Fixed axle for the free wheels inside a robot's crawler track. Positions count from the wheel's middle plane.

- Two side plates have their inner faces at ±38 mm. An M5 screw comes through each, on the axis.
- The wheel runs on two 608 bearings (bore 8, width 7 mm, inner ring 12.5 mm across), which lie from 15 to 22 mm on either side.
- Loose spacer tubes, bore 8.1 mm, fill the room between bearings and plates.
- The axle must keep the inner rings apart and the plates at their distance.
- Worst load, at the idler: about 240 N across the axle, shared by both bearings.
- Bearings go on by hand. Indoor dust.
- 18 are needed a year.

The plates set the length, 76 mm, so the axle is also the strut between them. I turn it from 10 mm bar in 303 stainless steel, which needs no coating in the bearings' bores.

The bar's own surface stays as a waist 30 mm long. Its shoulders keep the inner rings apart, and at 10 mm they stay inside the rings' 12.5 mm. Both ends are turned to 7.99 mm, so bearings and spacers slide on by hand over a 0.5 mm chamfer.

Each end has an M5 thread 14 mm deep in a hole 18 mm deep. The hole stops 20 mm from the middle, outside the bearing's centre at 18.5 mm. There the bending moment is 120 N x 19.5 mm = 2,340 N mm, and on a solid 8 mm section that is 47 MPa, far below the steel's yield.

CAD program (build123d, mm):

```python
"""Wheel axle."""

from build123d import *

LEAD_IN = 0.5
CORE = 4.2
TRACK_GAP = 76
WHEEL_W = 44
BEARINGS = {"F698": (8, 11.5, 19, 6), "608": (8, 12.5, 22, 7), "6001": (12, 17.1, 28, 8)}  # bore, inner ring, outside, width
AXLE_D, AXLE_WAIST, AXLE_THREAD, AXLE_DRILLED = 7.99, 10, 14, 18


def outline(*corners):
    """A closed outline through these corners; a third number rounds that corner."""
    with BuildSketch() as sketch:
        with BuildLine():
            Polyline(*[c[:2] for c in corners], close=True)
        make_face()
        for x, y, r in [c for c in corners if len(c) > 2]:
            fillet(sketch.vertices().sort_by_distance((x, y, 0))[0], r)
    face = sketch.sketch.face()
    return face if face.normal_at().Z > 0 else -face


def lathe(*corners):
    """A turned shape about z from its half section (r, z)."""
    section = Plane.XZ * outline(*corners)
    with BuildPart() as shape:
        revolve(section, Axis.Z)
    return shape.part


end, waist = TRACK_GAP / 2, WHEEL_W / 2 - BEARINGS["608"][3]
half = [(0, end - AXLE_DRILLED), (CORE / 2, end - AXLE_DRILLED), (CORE / 2, end - AXLE_THREAD), (5 / 2, end - AXLE_THREAD), (5 / 2, end),
        (AXLE_D / 2 - LEAD_IN, end), (AXLE_D / 2, end - LEAD_IN), (AXLE_D / 2, waist), (AXLE_WAIST / 2, waist)]

result = lathe(*half, *[(r, -z) for r, z in half[::-1]])
```
